A fold-down cargo wall swings by hand through 90 degrees on hinges, and this is the pin of one hinge. Measured from one outer face of the fixed aluminium fork, the fork's cheeks span 0 to 10.5 mm and 41.5 to 52 mm, each with a reamed 12 mm hole. Between them turns an arm 30 mm wide, with two plain PTFE-lined bushes of 12 mm bore. With the wall lowered as a ledge, the arm pushes on the pin with up to 4.4 kN. It must not work its way out on rough ground, yet must come out with hand tools to change the bushes, after years of rain and mud. We need 120 a year.

Strength is enough, and bending sets it, not shear: in double shear, 4.4 kN over two 11.95 mm sections is about 20 MPa. But each bush is 12 mm long and flush with the arm's side, so its middle lies 11.75 mm from the middle of its cheek. Half the load on that lever is 25.9 N m, and bends the pin to about 154 MPa. Even annealed, 303 stainless yields only at about 240 MPa. Rust is the greater worry, because a pitted pin would tear the bushes' lining and seize in the fork. So it is 303 stainless, which also turns freely.

The shank is 11.95 mm, for a sliding fit in both the cheeks and the bushes; it goes in and out by hand. At one end an 18 mm head, 3 mm thick, stops it against the fork. At the other a groove, 10 mm across and 1.25 mm wide, takes a standard 1.2 mm retaining clip. The groove starts 52.3 mm from the head, 0.3 mm beyond the fork, so the clip goes on without force and the notch lies outside the loaded length. Another 3.45 mm of full diameter behind the groove backs the clip.

Everything but the head's face is turned in one go from bar.

The part in build123d (millimetres):

```python
"""Rack pin."""

from collections import namedtuple
from functools import cache
from build123d import *

Turned = namedtuple("Turned", "start outside inside", defaults=[()])
LEAD_IN = 0.5
RACK_PIN = 12
BRACKET_W = 52
RACK_PIN_STEPS = Turned(-3, [(18, 0), (RACK_PIN - 0.05, BRACKET_W + 0.3), (10, BRACKET_W + 1.55), (RACK_PIN - 0.05, BRACKET_W + 5)])


def contour(piece, edge=LEAD_IN):
    """The (r, z) corners of a turned piece, along the outside and back through the bore. Outer corners are chamfered."""
    def steps(rows):
        return [(d / 2, z) for (d, end), start in zip(rows, [piece.start, *(z for _, z in rows)]) for z in (start, end)]
    ring = steps(piece.outside) + steps(piece.inside or [(0, piece.outside[-1][1])])[::-1]
    corners = []
    for a, b, c in zip([ring[-1], *ring], ring, [*ring[1:], ring[0]]):
        before, after = Vector(b) - Vector(a), Vector(c) - Vector(b)
        if edge and b[0] > 0 and before.cross(after).Z > 0 and min(before.length, after.length) > 2 * edge:
            corners += [tuple(Vector(b) - before.normalized() * edge)[:2], tuple(Vector(b) + after.normalized() * edge)[:2]]
        elif before.length > 1e-9:
            corners.append(b)
    return corners


def turned(piece, edge=LEAD_IN, mode=Mode.ADD):
    """Revolves a turned piece about z."""
    with BuildSketch(Plane.XZ) as half:
        Polygon(*contour(piece, edge), align=None)
    revolve(half.sketch, Axis.Z, mode=mode)


@cache
def make_rack_pin():
    with BuildPart() as pin:
        turned(RACK_PIN_STEPS)
    return pin.part


result = make_rack_pin()
```
